This hub joins a sliding friction disc to the shaft in a servo motor's holding brake. Positions run rearward from the back face of the shaft's rear bearing.

- Shaft 15 mm, with a 5 × 5 × 12 key standing 2 mm out of it, from 1 to 13. A circlip sits at 14.
- The hub backs up the bearing's inner ring, 24.4 mm across. The outer parts stand still, and so does a lip of 33 mm bore that reaches to 3.
- The disc is a phenolic lining, 2.2 mm thick at its teeth, which lie between 8.5 and 11.5. It has 18 tooth gaps, from 28.2 to 33.2 mm across, narrowing outward from 3.3 to 1.9 mm, and must slide freely.
- The disc is pushed on blind from the rear and may hang about 1 mm off centre.
- Torque up to 9.5 N m, both ways.
- 6,000 a year.

Eighteen teeth on a small steel part would be slow to cut one by one, so the hub is pressed from powder with its teeth and sintered. The bore is then reamed and the keyway broached.

The teeth run from 28 to 33 mm across, 0.1 mm inside the disc's gaps at root and tip and a little less at the sides, so the disc can slide. At 9.5 N m each tooth carries 35 N, only about 6.5 MPa on the lining. The key's straight 7 mm sees about 80 MPa.

The first 5 mm is a plain collar of 24 mm. It bears on the inner ring only and passes through the fixed lip; the teeth start 2 mm behind that lip. Over the last 2 mm a turned cone falls from 33 to 26 mm, smaller than the disc's 28.2 mm opening, so it lifts a hanging disc to the centre before the teeth meet. The length of 13.8 mm leaves 0.2 mm to the circlip.

The part in CadQuery (millimetres):

```python
"""Brake hub."""

import math
import cadquery as cq

TAIL_SHAFT_D = 15
SLIP = 0.02
KEY_W = 5
KEY_HUB_DEPTH = 2.3
HUB_L = 13.8
HUB_COLLAR_D = 24
HUB_COLLAR_L = 5
HUB_NOSE_D = 26
HUB_LEAD_IN = 2
SPLINES = 18
SPLINE_ROOT_D = 28
SPLINE_TIP_D = 33
SPLINE_ROOT_W = 3.2
SPLINE_TIP_W = 1.8


def polar(radius, degrees):
    return radius * math.cos(math.radians(degrees)), radius * math.sin(math.radians(degrees))


def spline_outline(play=0):
    """Corners of the hub's teeth; with play, of the gaps in the friction disc."""
    root, tip = SPLINE_ROOT_D / 2 + play, SPLINE_TIP_D / 2 + play
    tooth = [(root, -SPLINE_ROOT_W / 2 - play / 2), (tip, -SPLINE_TIP_W / 2 - play / 2), (tip, SPLINE_TIP_W / 2 + play / 2), (root, SPLINE_ROOT_W / 2 + play / 2)]
    return [polar(r, 360 * k / SPLINES + math.degrees(w / r)) for k in range(SPLINES) for r, w in tooth]


nose, tip = HUB_NOSE_D / 2, SPLINE_TIP_D / 2
collar = cq.Workplane("XY").circle(HUB_COLLAR_D / 2).extrude(HUB_COLLAR_L)
splines = (
    cq.Workplane("XY", origin=(0, 0, HUB_COLLAR_L))
    .polyline(spline_outline())
    .close()
    .extrude(HUB_L - HUB_COLLAR_L)
)
# lead-in that lifts the friction disc to the middle and finds its teeth
lead_in = (
    cq.Workplane("XZ")
    .polyline([(nose, HUB_L), (tip, HUB_L - HUB_LEAD_IN), (tip, HUB_L)])
    .close()
    .revolve(360, (0, 0, 0), (0, 1, 0))
)
bore = cq.Workplane("XY").circle(TAIL_SHAFT_D / 2).extrude(HUB_L)
keyway = cq.Workplane("XY").box(
    TAIL_SHAFT_D / 2 + KEY_HUB_DEPTH, KEY_W + SLIP, HUB_L, centered=(False, True, False)
)

result = collar.union(splines).cut(lead_in).cut(bore.union(keyway))
```
